The part carries a robot joint's output to the next link and measures its torque with bonded gauges (6 × 3.5 mm). Datum: joint axis and middle plane, z outward.

- Driving flange: 62 mm boss, face at z = 46, 23 mm bore, eight M6 threads on a 46 mm circle from 22.5°, 3 mm pin at radius 26.5, 0°. Screw heads around it reach z = 45.
- Next link: 116 H7 bore, floor at z = 56, open inside 94 mm. It takes eight M4 screws, either axial on a 104 mm circle at 22.5° or radial at z = 52 and 0°; serve both. 5 mm pin at radius 52, 10°.
- A cable tube screws in from behind: M12 × 0.5, 12.2 mm pilot, nose stopping at z = 55.5. Its 9.5 mm liner runs on forward through the disc and the board.
- A 48 mm circuit board sits in front on two M2.5 screws, 20 mm circle, from 45°.

Peak torque 176 N m, with 176 N m of tilt that mustn't disturb the reading. 800 a year.

The disc must be strong in tilt yet strain measurably in torque. I make it a hub, a rim and eight spokes, in 7075-T6 for its fatigue strength. It is turned, then the windows are milled.

**Spokes:** 10 mm wide, 9 mm thick, from radius 30 to 47. At peak each carries 176 / (8 × 0.0385) = 571 N. Shear on its centre line is 1.5 × 571 / 90 = 9.5 MPa, which gives a full bridge about 0.35 mV/V. That is small but readable. Gauges on two opposed spokes read only shear, so tilt cancels.

**Roots:** tilt bends the spokes hardest at the hub. They flare into it with 9 mm radii. I estimate 146 MPa there, close to the alloy's fatigue limit of 159, so this must be tested.

**Rim:** 115.96 mm across, a close fit, so radial screws clamp instead of bending the link. Axial and radial threads alternate.

**Hub:** screw heads are sunk. A raised boss carries the board 2.5 mm clear of the spokes.

The model, in build123d:

```python
"""Torque sensor disc 25."""

import math
from types import SimpleNamespace as Sizes
from build123d import *

LARGE = Sizes(name="large", r=62, bore=58, play=0.07, half=45, bolts=52, throat=47, radial=52)
SCREWS, SCREW_START = 8, 22.5
DOWEL = (5, 10)
HUB_DOWEL = (3, 8)
DOWEL_ANGLE = 10
TIGHT = 0.02
SLIP = 0.02
LEAD_IN = 0.5
CLEARANCE = {2.5: 2.9, 3: 3.4, 4: 4.5, 5: 5.5, 6: 6.6, 8: 9}  # ISO 273
PITCH = {2.5: 0.45, 3: 0.5, 4: 0.7, 5: 0.8, 6: 1, 8: 1.25}
COUNTERBORE = {2.5: 5, 3: 6, 4: 8, 5: 10, 6: 11}
DRIVE_25 = Sizes(name="25", size=LARGE, front=56, ratio=160, rated=125, peak=176, speed=120, hub=30, hub_bolts=23, hub_dowel=26.5, hub_screw=6, hub_screws=8, spoke=10, root=9,
                 series="high-torque", limits=(87, 140, 229), gear=55, gear_bolts=51, race=43, spline_bolts=38, teeth=31.75, race_top=25, gear_top=36, screw=4, gear_grams=1310,
                 stator=42.5, stack=13, overhang=5.5, air_gap=31.5, rotor=25.5, rim=2.2, torque=(1.4, 3.9), per_amp=0.15, amps=8, wire=18, motor_grams=(332, 120),
                 brake=Sizes(r=27, length=14, torque=1.4, watts=7, grams=190))
BEARING_SHOULDER = 11.5
TUBE = 6.1
TUBE_BORE = 4.75
TUBE_THREAD, TUBE_PITCH, TUBE_PILOT, TUBE_DEPTH = 6, 0.5, 5, 12
OUTPUT_HEIGHT = 10
HUB_PILOT = 2.5
BOARD_BOSS, BOARD_RISE, BOARD_BOLTS = 12.5, 2.5, 10
WINDOW_CORNER = 2
UP, DOWN = (0, 0, 1), (0, 0, -1)


def polar(r, angle):
    return r * math.cos(math.radians(angle)), r * math.sin(math.radians(angle))


def circle_of(r, count, start=0):
    return [polar(r, start + 360 * k / count) for k in range(count)]


def turned(profile, mode=Mode.ADD, plane=Plane.XY):
    """Revolves (r, z) corners about the plane's normal."""
    section = Face(Wire.make_polygon([(r, 0, z) for r, z in broken(profile)]))
    return revolve(plane.location * section, Axis(plane.origin, plane.z_dir), mode=mode)


def broken(profile):
    """A profile whose corners (r, z, c) are chamfered by c."""
    points = []
    for before, corner, after in zip([profile[-1], *profile], profile, [*profile[1:], profile[0]]):
        here = Vector(corner[:2])
        ends = [here + (Vector(p[:2]) - here).normalized() * corner[2] for p in (before, after)] if len(corner) > 2 else [here]
        points += [(round(p.X, 4), round(p.Y, 4)) for p in ends]
    return points


def holes(places, z, way, d, depth, plane=Plane.XY, **kind):
    """Holes that start at z. kind: tap (thread length, less than depth if blind), pitch, ream, blind, flat, counterbore (across, deep), sink (across)."""
    kind = {"tap": 0, "pitch": PITCH.get(d, 0), "ream": False, "blind": False, "flat": False, "counterbore": None, "sink": 0, "point": 140, **kind}
    return [Sizes(at=plane.from_local_coords((x, y, z)), way=plane.z_dir * way[2], d=d, depth=depth, **kind) for x, y in places]


def tapped(places, z, way, d, length, blind=False, **kind):
    return holes(places, z, way, d, length + 3 * PITCH.get(d, 0) * blind, tap=length, blind=blind, **kind)


def dowel_hole(dowel, place, z, way, through=0, tight=False, plane=Plane.XY):
    """Reamed through that thickness, or blind."""
    return holes([place], z, way, dowel[0] - TIGHT * tight, through or dowel[1] / 2 + 1, plane, ream=True, blind=not through)


def radial_plane(angle, centre):
    """z points outward at that angle about an upright axis, y upward."""
    return Plane(centre, (*polar(1, angle + 90), 0), (*polar(1, angle), 0))


def drilled(pattern):
    cutters = []
    for h in pattern:
        r = (h.d - h.pitch * bool(h.tap)) / 2
        profile = [(0, h.depth + r / math.tan(math.radians(h.point / 2)) * (h.blind and not h.flat)), (r, h.depth)] if h.blind else [(0, h.depth + 0.3), (h.d / 2, h.depth + 0.3)]
        if h.tap and h.blind:
            profile += [(r, h.tap), (h.d / 2, h.tap)]
        if h.counterbore:
            profile += [(h.d / 2, h.counterbore[1]), (h.counterbore[0] / 2, h.counterbore[1])]
        if h.sink:
            profile += [(h.d / 2, (h.sink - h.d) / 2), (h.sink / 2 + 0.3, -0.3)]
        else:
            profile += [(profile[-1][0], -0.3)]
        section = Face(Wire.make_polygon([(a, 0, b) for a, b in [*profile, (0, -0.3)]]))
        cutters.append(Plane(h.at, z_dir=h.way).location * Solid.revolve(section, 360, Axis.Z))
    add(cutters, mode=Mode.SUBTRACT)


def joint_circle(size):
    return circle_of(size.bolts, SCREWS, SCREW_START)


def hub_face(drive):
    return drive.gear_top + OUTPUT_HEIGHT


def hub_circle(drive):
    return circle_of(drive.hub_bolts, drive.hub_screws, 180 / drive.hub_screws)


def hub_dowel(r, z, way, **kind):
    return dowel_hole(HUB_DOWEL, (r, 0), z, way, **kind)


def windows(hub, rim, spokes, width, root=WINDOW_CORNER):
    """The openings of a spring between hub and rim."""
    with BuildSketch() as openings:
        Circle(rim)
        Circle(hub, mode=Mode.SUBTRACT)
        with Locations([Rot(0, 0, a) * Pos(rim, 0) for a in spokes]):
            Rectangle(2 * rim, width, mode=Mode.SUBTRACT)
        for r, corner in ((hub, root), (rim, WINDOW_CORNER)):
            fillet([v for v in openings.vertices() if abs(math.hypot(v.X, v.Y) - r) < 0.01], corner)
    return openings.sketch


BOARD_SCREWS = circle_of(BOARD_BOLTS, 2, 45)


def spring_windows(drive):
    return Rot(0, 0, SCREW_START) * windows(drive.hub, drive.size.throat, range(0, 360, 360 // SCREWS), drive.spoke, drive.root)


def tube_top(drive):
    return hub_face(drive) - HUB_PILOT + TUBE_DEPTH


def spring_rim(drive):
    """Radial screws clamp the next link onto the rim that they enter, so that rim is a close fit in its seat."""
    return drive.size.bore - (SLIP if drive.front > drive.size.radial else drive.size.play)


def torque_spring_profile(drive):
    outside, hub, top, floor = spring_rim(drive), hub_face(drive), drive.front + BOARD_RISE, tube_top(drive)
    bore, core, mouth = TUBE_BORE + 0.15, TUBE_THREAD - TUBE_PITCH / 2, hub - HUB_PILOT
    return [(bore, top), (BOARD_BOSS, top), (BOARD_BOSS, drive.front), (outside, drive.front, LEAD_IN), (outside, hub + 1, 0.3), (drive.hub - 0.5, hub + 1), (drive.hub - 0.5, hub),
            (BEARING_SHOULDER - SLIP, hub), (BEARING_SHOULDER - SLIP, mouth, 0.3), (TUBE, mouth, 0.3), (TUBE, mouth + TUBE_PILOT - TUBE + core),
            (core, mouth + TUBE_PILOT), (core, floor), (bore, floor)]


def tube_socket(drive):
    """The cable tube is screwed in from behind until its nose stands on the floor."""
    deep = TUBE_DEPTH - TUBE_PILOT
    return holes([(0, 0)], tube_top(drive) - deep, UP, 2 * TUBE_THREAD, deep, tap=deep - 3 * TUBE_PITCH, pitch=TUBE_PITCH, blind=True, flat=True)


def radial_threads(size):
    return [h for k in range(SCREWS) for h in tapped([(0, 0)], size.bore, DOWN, 4, size.bore - size.throat + 0.5, plane=radial_plane(360 * k / SCREWS, (0, 0, size.radial)))]


def spring_dowel(drive):
    return dowel_hole(DOWEL, polar(drive.size.bolts, DOWEL_ANGLE), drive.front, DOWN, tight=True)


def torque_spring_holes(drive):
    """Radial threads are cut only where the rim reaches past the link's radial screws."""
    size, z, d, hub = drive.size, drive.front, drive.hub_screw, hub_face(drive)
    return (tapped(joint_circle(size), z, DOWN, 4, z - hub - 1) + holes(hub_circle(drive), z, DOWN, CLEARANCE[d], z - hub, counterbore=(COUNTERBORE[d], d + 0.5))
            + tapped(BOARD_SCREWS, z + BOARD_RISE, DOWN, 2.5, 5.2, True) + spring_dowel(drive) + hub_dowel(drive.hub_dowel, z, DOWN, through=z - hub)
            + radial_threads(size) * (z > size.radial))


drive = DRIVE_25

with BuildPart() as spring:
    turned(torque_spring_profile(drive))
    extrude(spring_windows(drive), drive.front, mode=Mode.SUBTRACT)
    drilled(torque_spring_holes(drive) + tube_socket(drive))

result = spring.part
```
